- Fixed sleeve in the nose of a sprayer's barrel: it keeps a loose spinner in, limits its travel and holds the nozzle's O-ring in place.
- Datum: end face of the nose; plus is forward.
- Nose bore: 6.8 mm at the datum, 6.66 mm at -6.55, where a step narrows it to 6.2 mm.
- O-ring: 7 x 1.5 mm, lying against the datum face; it needs 1.9 mm of length.
- Nozzle: 9.4 mm bore round the O-ring, turning and sliding. Its inner wall comes back to 3.05 when shut, and needs 0.3 mm to spare.
- Spinner: 4.3 mm core with ribs 4.8 mm across that slide through. Its fins, 5.7 mm across, must stop at -6.55. Liquid flows between the ribs.
- Pressure: 13 bar.
- 1,000,000 a year.

The spinner fixes the bore: wide enough for 4.8 mm ribs, narrow enough to catch 5.7 mm fins. It is 5.2 mm at the rear and 5.0 mm in front, which leaves play even after pressing has closed it a little.

The shank is 7.0 mm across, a press of 0.1 mm a side in the nose, and slims at its rear end as a lead-in. It goes in until it meets the step. In front of the nose the same 7.0 mm carries the O-ring, which the nozzle's bore squeezes by 20%.

A flange, 9 mm across and 0.8 mm thick, keeps the ring in. Its face is at 2.7, 0.35 mm short of the shut nozzle. The piece is injection moulded in polypropylene and parted on the flange's face, so that no seam crosses the ring's seat. A 0.35 mm flat on the flange takes the gate, whose mark would otherwise rub in the nozzle.

The model, in CadQuery:

```python
"""Bushing. z runs forward along its axis; the datum, the end face of the nose, is at z = NOSE_L."""

from math import radians, tan
import cadquery as cq

CORE_DRAFT = 0.6
TAPER = tan(radians(CORE_DRAFT))
TIGHT = 0.1  # press fit in the nose, a side
NOSE_L = 10.15
NOSE_BORE_R = 3.4
SPIGOT_R = 4.5
GLAND_W = 1.9
BUSHING_AT, BUSHING_BORE_R, BUSHING_FACE = 3.6, 2.5, NOSE_L + GLAND_W + 0.8
GATE_FLAT = 0.35  # a flat on the bushing's flange keeps its gate off the nozzle's sealing bore


def turned(*profile):
    """A solid of revolution about z through points (r, z)."""
    return cq.Workplane("XZ").polyline(profile).close().revolve(360, (0, 0, 0), (0, 1, 0))


shank, flange, lead = NOSE_BORE_R + TIGHT, NOSE_L + GLAND_W, BUSHING_AT + 1
bushing = turned((BUSHING_BORE_R + 0.1, BUSHING_AT), (shank - 0.2, BUSHING_AT), (shank - (NOSE_L - lead) * TAPER, lead), (shank, NOSE_L),
                 (shank, flange), (SPIGOT_R, flange), (SPIGOT_R, BUSHING_FACE), (BUSHING_BORE_R, BUSHING_FACE))
gate_side = cq.Workplane("YZ").workplane(offset=SPIGOT_R - GATE_FLAT).rect(4 * SPIGOT_R, 4 * BUSHING_FACE).extrude(SPIGOT_R)
bushing = bushing.cut(gate_side)

result = bushing
```
